A field robot's battery comes out downward, standing on the cover that closes its opening in the floor. Design that cover, 20 a year. Measured from the opening's middle, the opening is 54 mm along the robot and 204 across. The floor has M4 threads at 22 mm fore and aft, 112 to each side. A foam gasket, 3 mm thick when free, lies between floor and cover and must be pressed evenly all round; a spacer round each of the cover's screws stops it at 2 mm. The battery is 50 x 152 x 76 mm, weighs 1.15 kg and is held by a strap with an M4 screw 92 mm to each side. The next cover's edge lies 46 mm ahead. Before it, 38.5 mm ahead on the middle line, the domed head of an M4 button screw, 7.6 mm wide, stands 2.2 mm down from the floor. The floor's underside is 111 mm above the ground, and 75 mm must stay free for clods, which will scrape past.

The threads lie only at the ends, 224 mm apart, while the gasket pushes all along both sides. A flat thin sheet would bow away from the foam in the middle and let water in. I bend both long edges down by 10 mm and can stay with 1.21 mm 5052, laser cut. Bent up, the edges would run into the floor.

The flat part is 68 x 240 mm, which laps the opening by 7 mm along its sides and 18 mm at its ends, where the screws pass. Over the bends it is 73 mm wide, so its front edge stops nearly 10 mm short of the next cover. The front bend reaches under the rim of the floor's screw head, but curves away from its dome and clears it by 0.9 mm. The lips end 99 mm above the ground.

The lips are 224 mm long and leave the rounded corners flat. Four 4.5 mm holes take the cover's screws. Two clinch nuts take the strap's, so that battery and cover are put together on the bench and go in as one.

CAD program (build123d, mm):

```python
"""Battery hatch. The opening's middle lies at x = -104, y = 0; +x is forward, and z = 0 is the flat part's underside."""

import math
from build123d import *

THIN = 1.21
CLEAR = {3: 3.4, 4: 4.5, 5: 5.5}
CLINCH_HOLE = 5.4
BATTERY_X = -104
STRAP_SCREW_Y = 92
HATCH_LIP = 10
BATTERY_HATCH = (68, 240)
BATTERY_HATCH_SCREWS = [(BATTERY_X + x, y) for x in (-22, 22) for y in (-112, 112)]
STRAP_SCREWS = [(BATTERY_X, y) for y in (-STRAP_SCREW_Y, STRAP_SCREW_Y)]


def spot(point, way=(0, 0, 1), x=None):
    """A place with its z axis along way."""
    return Location(Plane(origin=point, z_dir=way, x_dir=x))


def circle_points(diameter, count, start=0):
    return [(diameter / 2 * math.cos(a), diameter / 2 * math.sin(a)) for a in (math.radians(start + 360 * k / count) for k in range(count))]


def on_level(points, z, way=1):
    return [spot((x, y, z), (0, 0, way), (1, 0, 0)) for x, y in points]


def chamfered(profile):
    """Corners (diameter, z) of a turned section; a third number is the chamfer at that corner."""
    points = []
    for before, (d, z, *size), after in zip([profile[-1], *profile], profile, [*profile[1:], profile[0]]):
        corner = Vector(d / 2, z)
        for other in (before, after) if size else ():
            points.append(corner + (Vector(other[0] / 2, other[1]) - corner).normalized() * size[0])
        if not size:
            points.append(corner)
    return [(p.X, p.Y) for p in points]


def turned(profile):
    """The body of a turned section, about z."""
    with BuildPart() as body:
        with BuildSketch(Plane.XZ):
            Polygon(*chamfered(profile), align=None)
        revolve(axis=Axis.Z)
    return body.part


def bores(places, diameter, depth, sink=0):
    """Holes from each place along its -z, to be subtracted; sink is the diameter of a 90 degree countersink."""
    mouth = [(sink, 0), (diameter, (diameter - sink) / 2)] if sink else [(diameter, 0)]
    hole = turned([(0, 0), *mouth, (diameter, -depth), (0, -depth)])
    return [place * hole for place in places]


def flange(root, outward, rise, length, height, t, angle=90):
    """A bend of radius t and its leg. root: the middle of the edge, on the outside face, where the bend begins; height: over that face, at a right angle."""
    with BuildPart() as leg:
        with BuildSketch(Plane(root, outward, Vector(outward).cross(Vector(rise)))):
            with Locations((0, 2 * t)):
                Circle(2 * t)
                Circle(t, mode=Mode.SUBTRACT)
                Polygon((0, 0), (0, -4 * t), *circle_points(8 * t, 1, angle - 90), align=None, mode=Mode.INTERSECT)
            with Locations(Pos(0, 2 * t) * Rot(0, 0, angle - 90) * Pos(t, 0)):
                Rectangle(t, height - 2 * t, align=Align.MIN)
        extrude(amount=length / 2, both=True)
    return leg.part


def hatch(x, size, *holes):
    """It laps its window from below, on a gasket, and comes down with what it carries."""
    with BuildPart() as plate:
        with BuildSketch():
            with Locations((x, 0)):
                RectangleRounded(*size, 6)
        extrude(amount=THIN)
        for points, diameter in holes:
            add(bores(on_level(points, THIN), diameter, THIN), mode=Mode.SUBTRACT)
    return plate.part


width, length = BATTERY_HATCH
with BuildPart() as plate:
    add(hatch(BATTERY_X, BATTERY_HATCH, (BATTERY_HATCH_SCREWS, CLEAR[4]), (STRAP_SCREWS, CLINCH_HOLE)))
    add([flange((BATTERY_X + way * width / 2, 0, THIN), (way, 0, 0), (0, 0, -1), length - 16, HATCH_LIP, THIN) for way in (-1, 1)])

result = plate.part
```
